If a switch's blades stick, the handle must push them open, or be blocked before it can show "off"; a small see-saw between the handle's plate and the blades' crank does this. It lies flat on a greased shelf and turns on a 7 mm shoulder rivet with 3.4 mm under its head, and an equal rivet stands 13 mm behind the first; on each side a 3 mm thick tooth passes, between about 12 and 15 mm from the pivot, and over the handle's last 24 degrees the handle's tooth moves from 9 mm in front of the pivot to 8 mm behind it, while the crank's tooth must be driven the opposite way by as much. A hard pull puts 15.9 N m on the handle's plate, whose axis is 40 mm above the see-saw, so each tooth can press with 400 N; 1,500 are made a year.

Equal travel on both sides calls for two equal arms. Each ends in a round tip of 2 mm radius, centred 16 mm from the pivot. As the see-saw turns, the tips stay 11.7 to 16 mm out to the side, so they keep bearing on the 3 mm thick teeth.

The two tips are pressed the same way, so the pivot takes 2 x 400 = 800 N. An 18 mm hub surrounds its 7.3 mm hole. Each tip bears on a line at most 3 mm long, so I use S355 rather than soft sheet. The part is flat, so it is laser-cut from 3 mm plate and zinc plated.

Nothing holds the see-saw between strokes. Two horns therefore rise on either side of the second rivet and stop it 34 degrees each way, which keeps the tips in the path of the teeth. The hub itself passes that rivet with 0.5 mm to spare.

CAD program (CadQuery, mm):

```python
"""Kicker."""

from math import asin, cos, degrees, radians, sin
import cadquery as cq

PLATE = 3
KICKER_TIP = (15.8, 2.5)
KICKER_STOP = 13
KICKER_SWING = 68
SHOULDER_D = 7
PIVOT_HOLE = 7.3


def polar(r, angle, at=(0, 0)):
    return (at[0] + r * cos(radians(angle)), at[1] + r * sin(radians(angle)))


x, y = KICKER_TIP
half = [(x + 1, y - 0.3), polar(16, 90 - KICKER_SWING / 2 - degrees(asin(SHOULDER_D / 2 / KICKER_STOP)))]

kicker = (
    cq.Workplane("XY")
    .polyline([(0, -1), *half, (0, 0), *[(-u, v) for u, v in half[::-1]]])  # its horns meet the stop rivet
    .close()
    .extrude(PLATE)
    .edges("|Z")
    .fillet(1)
)
kicker = kicker.union(cq.Workplane("XY").circle(9).extrude(PLATE))
kicker = kicker.union(cq.Workplane("XY").pushPoints([(x, y), (-x, y)]).circle(2).extrude(PLATE))
kicker = kicker.faces(">Z").workplane(origin=(0, 0, 0)).hole(PIVOT_HOLE)

result = kicker
```
